On a camera drone, the camera tilts between two side holders on a small carrier plate. This is the right-hand one. The datum is the plate's top face, in the camera's side face, directly under the pivot.

- The camera has two M2 threads in its side, 3 mm deep: one at the pivot, 4.4 mm up, and one 5 mm behind it when level.
- Tilt runs from level to 30 degrees up, set by hand, clamped, and stopped at both ends.
- The carrier plate is 1.5 mm thick. It has 2.2 mm holes 3.4 mm out and 9.9 mm aft, and 2.5 mm out and 3.3 mm forward.
- A damper flange, 5.4 mm across, lies on the plate 7.3 mm out and 3 mm forward; its screw must stay reachable.
- A guard passes above, its underside 7.9 mm up at 6.8 mm out and rising 30 degrees inward.
- Load: half of an 8 g camera at 10 g, 0.4 N.
- 400 a year.

At 0.4 N strength hardly matters; the shape follows the screws and the tight room. I print it in PA12 powder, which gives the curved slot and the sunk screw seats in one go.

One M2 screw is the pivot. The other runs in an arc of 5 mm radius, and its ends stop the camera at level and at 30 degrees. Tightening both clamps the tilt. The wall under their heads is 2 mm, so a 4 mm screw enters the camera by 2 mm and cannot bottom in its 3 mm thread.

The cheek is 7.3 mm high and stays under the guard. In front it is cut back to 4.2 mm thick to free the damper. Behind, it widens to 6.8 mm and takes a threaded insert in a 3 mm bore, because a thread cut in nylon would wear. A peg in the plate's front hole stops it turning.

CAD program (CadQuery, mm):

```python
"""Right cheek. Its origin is on the camera plate, in the camera's side face, under the pivot."""

import math

import cadquery as cq

M2_CLEAR = 2.2
PEG_D, PEG_LENGTH, LEAD_IN = 1.8, 1.1, 0.3  # pegs that clock the fittings in M2 clearance holes
DECK = 34.5
BALL_H = 3
CRADLE_T = 1.5
CRADLE_TOP = DECK + BALL_H + CRADLE_T
CAMERA_W = 20
PIVOT_Y = -48.7
PIVOT_Z = CRADLE_TOP + 4.4
LOCK_ARM = 5
TILT_MAX = 30
CHEEK_T, CHEEK_WALL, CHEEK_OUT, CHEEK_TOP = 4.2, 2, 16.8, CRADLE_TOP + 7.3
CHEEK_SCREW, CHEEK_PEG = (13.4, -38.8), (12.5, -52)


def polar(radius, angle):
    a = math.radians(angle)
    return radius * math.cos(a), radius * math.sin(a)


def arc_slot(plane, radius, start, end, width):
    """A slot along an arc about the plane's origin, clockwise from start to end."""
    inner, outer, middle = radius - width / 2, radius + width / 2, (start + end) / 2
    return (
        plane.moveTo(*polar(outer, start))
        .threePointArc(polar(outer, middle), polar(outer, end))
        .tangentArcPoint(polar(inner, end), relative=False)
        .threePointArc(polar(inner, middle), polar(inner, start))
        .tangentArcPoint(polar(outer, start), relative=False)
        .close()
    )


def peg():
    return cq.Workplane("XY").circle(PEG_D / 2).extrude(-PEG_LENGTH).faces("<Z").chamfer(LEAD_IN)


x, top, pivot = CAMERA_W / 2, CHEEK_TOP - CRADLE_TOP, PIVOT_Z - CRADLE_TOP
out, back = CHEEK_OUT - x, CHEEK_SCREW[1] - PIVOT_Y + 3.3

# Corners (y, z, radius)
corners = [(-6, 0, 0), (back, 0, 0), (back, 4.6, 1), (8, top, 1), (-2.2, top, 1.5), (-6, 1.6, 0.8)]
cheek = cq.Workplane("YZ").polyline([c[:2] for c in corners]).close().extrude(out)
for y, z, radius in corners:
    if radius:
        cheek = cheek.edges(cq.selectors.NearestToPointSelector((out / 2, y, z))).fillet(radius)

cheek = cheek.cut(
    cq.Workplane("XY")
    .polyline([(CHEEK_T, -7), (out + 1, -7), (out + 1, 2), (CHEEK_T, -0.8)])  # room for the damper
    .close()
    .extrude(top)
)

# The pivot, and the arc in which the second screw sets the tilt and stops it
for start, width in ((0, M2_CLEAR), (CHEEK_WALL, 4)):
    plane = cq.Workplane("YZ", origin=(start, 0, pivot))
    cheek = cheek.cut(plane.circle(width / 2).extrude(out))
    cheek = cheek.cut(arc_slot(plane, LOCK_ARM, -1, 1 - TILT_MAX, width).extrude(out))
    if start:
        cheek = cheek.cut(
            plane.polyline([(0, 1.5), (0, -1.5), (LOCK_ARM, -1 - pivot), (LOCK_ARM, 1.5)])
            .close()
            .extrude(out)
        )

cheek = cheek.cut(
    cq.Workplane("XY")
    .center(CHEEK_SCREW[0] - x, CHEEK_SCREW[1] - PIVOT_Y)
    .circle(3 / 2)
    .extrude(3.6)  # for the insert
)
cheek = cheek.union(peg().translate((CHEEK_PEG[0] - x, CHEEK_PEG[1] - PIVOT_Y, 0)))

result = cheek
```
